Housing of a one-pole contact block, 400,000 a year, used both for normally open and normally closed contacts; plastics must be V-0. From the middle of its top: a slider 3.6 x 7.2 mm runs down the centre and moves a bridge 17.6 mm long; only its stem passes the top, 4.8 mm wide, reaching 3.6 mm from the middle toward the closing plate and 1.2 mm the other way, and the top keeps the rest in; two terminals, 1.7 mm thick and 7.4 mm wide, lie 3.2 to 19 mm either side with their undersides at -16.3 mm, their wires and screws coming from the ends and from below; a return spring 4.4 mm in diameter stands under the moving parts, 7.3 mm long below -19.8 mm or 8.9 mm long below -18.2 mm. One broad side is closed by a flat polycarbonate plate with two 2 mm pegs, 12.9 mm either side and 3 mm down, and the block hangs from two rails whose outer faces are 17 mm either side and whose tops, 8.4 mm up, slope down inward by 1 in 4; on the closing plate's side, tongues below the rails reach 21 mm out and up to 2.6 mm from the block's middle plane, and the hooks must clear them; it must come off by hand, and forcing a welded contact open pulls it down with 110 N.

Everything is laid in from one open side, so all walls, slots and hooks are drawn along one direction and the mould needs no slides. The back wall is 1.2 mm thick and the walls on it 7.6 mm deep. Ribs guide the slider, two low walls 4.8 mm apart centre the spring's foot lengthwise (across the block it has 1.6 mm of play a side), and the terminals are trapped between upper and lower walls.

Two hooks, 1.3 mm thick and 6.2 mm wide, reach over the rails and catch by 0.7 mm. Their barbs are raked like the rails, so a load draws them in. 110 N puts 55 / (1.3 x 6.2) = 7 MPa of plain tension on each. It acts on the barb, 1.1 mm off the hook's middle, which adds 55 x 1.1 x 6 / (6.2 x 1.3²) = 35 MPa of bending: 42 MPa in all, below the 60 or so at which PC yields. Snapping on strains them by 1.5 x 1.3 x 0.7 / 8.4² = 1.9%, which PC takes. Ears at their tips let fingers spread them.

PC V0 also welds to the polycarbonate plate. A ridge of 60 degrees, 0.4 mm high, starts the ultrasonic weld and stops 1.2 mm short of slider and terminals, so that no melt reaches them.

The model, in FreeCAD:

```python
"""Block case."""

import math

import FreeCAD as App
import Part
from FreeCAD import Vector

DRAFT = 0.5
PLAY = 0.15  # a side, between mouldings that slide
TAIL_Z = -21
PLATE_L = 34
PLATE_T = 2
PLATE_Z = TAIL_Z - 0.1
RAIL_Z = -15
RAKE = 0.25
BLOCK_Z = PLATE_Z - PLATE_T - 0.3  # the blocks hang on their hooks
BLOCK_L, BLOCK_W, BLOCK_H, SIDE, CASE_WALL = 44, 10, 28.5, 1.2, 1.4  # the sides stand 3 beyond the terminals: 8 of creepage
HOOK_T, HOOK_Y, HOOK_BARB, EAR = 1.3, -2.4, 0.7, 2
INSIDE = BLOCK_W / 2 - SIDE
CHAMBER_L, CHAMBER_WALL = 18.6, 2
PEG_X, PEG_Z, PEG_D = 12.9, -3, 2  # the cover's locating pins
SLIDER_T = 3.6
SLIDER_STEM = 1.2
WINDOW_Z = -10.5
TERMINAL_T = 1.7
MOVING_H = 1
FIXED_H = 1.5
TERMINAL_TO = 19
NO_GAP = 1.6  # gap at each NO tip
TERMINAL_Z = WINDOW_Z - MOVING_H - NO_GAP - FIXED_H - TERMINAL_T  # underside
CASE_FLOOR = CASE_WALL - BLOCK_H
WELD_W, WELD_H, WELD_ANGLE, WELD_CLEAR = 0.6, 0.4, 60, 1.2  # energy director; it ends clear of slider and terminals
NC_SPRING_D = 4.4


def drafted(x0, x1, z0, z1, y0=INSIDE, y1=-INSIDE, angle=DRAFT):
    """A rectangular block from y0 to y1, narrowing by the draft."""
    d = abs(y0 - y1) * math.tan(math.radians(angle))
    if y0 < y1:
        return Part.makeWedge(x0, y0, z0, z0 + d, x0 + d, x1, y1, z1, z1 - d, x1 - d)
    return Part.makeWedge(x0 + d, y1, z0 + d, z0, x0, x1 - d, y0, z1 - d, z1, x1)


def outline(points):
    """A closed wire through (x, z) points, in the plane y = INSIDE."""
    return Part.makePolygon([Vector(px, INSIDE, pz) for px, pz in points + points[:1]])


def tapered(wire, depth):
    """A solid from the wire towards -y, narrowing by the draft."""
    tip_wire = wire.makeOffset2D(-depth * math.tan(math.radians(DRAFT)))
    tip_wire.translate(Vector(0, -depth, 0))
    return Part.makeLoft([wire, tip_wire], True, True)


def ridge(x0, x1, z0, z1):
    """A run of the energy director, on the edge of the walls."""
    return drafted(x0, x1, z0, z1, -INSIDE, -INSIDE - WELD_H, WELD_ANGLE / 2)


end, chamber, hook, rail = TERMINAL_TO + 0.1, CHAMBER_L / 2, PLATE_L / 2 + 0.1, RAIL_Z - BLOCK_Z
wall, under, over = chamber + CHAMBER_WALL, TERMINAL_Z, TERMINAL_Z + TERMINAL_T
tip = (hook - 0.1 - HOOK_BARB, rail - RAKE * HOOK_BARB)
well = NC_SPRING_D / 2 + 0.2
x = SLIDER_T / 2 + PLAY

# boss round the peg's hole, rooted in the chamber's wall
boss_x0, boss_x1 = wall - 1.5, PEG_X + PEG_D / 2 + 1.1
boss_z0, boss_z1 = PEG_Z - PEG_D / 2 - 1.1, -1
boss_core = outline([
    (boss_x0 + 1, boss_z0 + 1),
    (boss_x1 - 1, boss_z0 + 1),
    (boss_x1 - 1, boss_z1 - 1),
    (boss_x0 + 1, boss_z1 - 1),
])
boss = tapered(boss_core.makeOffset2D(1), 2 * INSIDE)  # corners of radius 1

# a raked barb, and an ear to spread it by
barb = tapered(
    outline([
        tip,
        (hook + 0.4, rail + RAKE * 0.5),
        (hook + HOOK_T - 0.4, rail + 0.4),
        (hook + HOOK_T + EAR, rail + 1 + 1.5 * EAR),
        (hook + EAR, rail + 1 + 1.5 * EAR),
        (tip[0], rail + 0.3),
    ]),
    INSIDE - HOOK_Y,
)
arm = drafted(hook, hook + HOOK_T, -0.5, rail + 1.2, INSIDE, HOOK_Y).fuse(barb)

# what stands on either side of the middle
side = drafted(chamber, wall, over, 0).multiFuse([
    drafted(end, end + CASE_WALL, under, 0),
    drafted(end - 1.5, end + CASE_WALL, over, over + 1.2),
    boss,
    drafted(chamber, wall, -BLOCK_H, under),
    drafted(well, well + 1.2, -BLOCK_H, CASE_FLOOR + 2.5),
    # the ribs between which the slider runs
    drafted(x, x + 1.1, CASE_FLOOR + 4, -CASE_WALL / 2, INSIDE, INSIDE - 1),
    arm,
])

case = drafted(-BLOCK_L / 2, BLOCK_L / 2, -BLOCK_H, 0, INSIDE, BLOCK_W / 2).multiFuse([
    drafted(-end - CASE_WALL, end + CASE_WALL, -CASE_WALL, 0),
    drafted(-wall, wall, -BLOCK_H, CASE_FLOOR),
    side,
    side.mirror(Vector(0, 0, 0), Vector(1, 0, 0)),
])

# the slider's slot, and the holes for the cover's pins
case = case.cut(drafted(-x, x, -2 * CASE_WALL, 1, SLIDER_STEM + PLAY, -INSIDE, -DRAFT))
peg_r, peg_depth = (PEG_D + 0.2) / 2, 2 * INSIDE - 1
for peg_x in (-PEG_X, PEG_X):
    case = case.cut(
        Part.makeCone(
            peg_r,
            peg_r - peg_depth * math.tan(math.radians(DRAFT)),
            peg_depth,
            Vector(peg_x, -INSIDE, PEG_Z),
            Vector(0, 1, 0),
        )
    )

# A ridge along the middle of the case's walls, which starts the ultrasonic weld and melts into the cover.
top, floor, half = -CASE_WALL / 2, CASE_FLOOR - CASE_WALL / 2, WELD_W / 2
outer, inner = end + CASE_WALL / 2, (CHAMBER_L + CHAMBER_WALL) / 2
upper = ridge(SLIDER_T / 2 + WELD_CLEAR, outer + half, top - half, top + half)
for run_x in (inner, outer):
    upper = upper.fuse(ridge(run_x - half, run_x + half, over + WELD_CLEAR, top + half))
lower = ridge(-inner - half, inner + half, floor - half, floor + half)
for run_x in (-inner, inner):
    lower = lower.fuse(ridge(run_x - half, run_x + half, floor - half, under - WELD_CLEAR))

result = case.multiFuse([
    upper,
    upper.mirror(Vector(0, 0, 0), Vector(1, 0, 0)),
    lower,
]).removeSplitter()
Part.show(result)
```
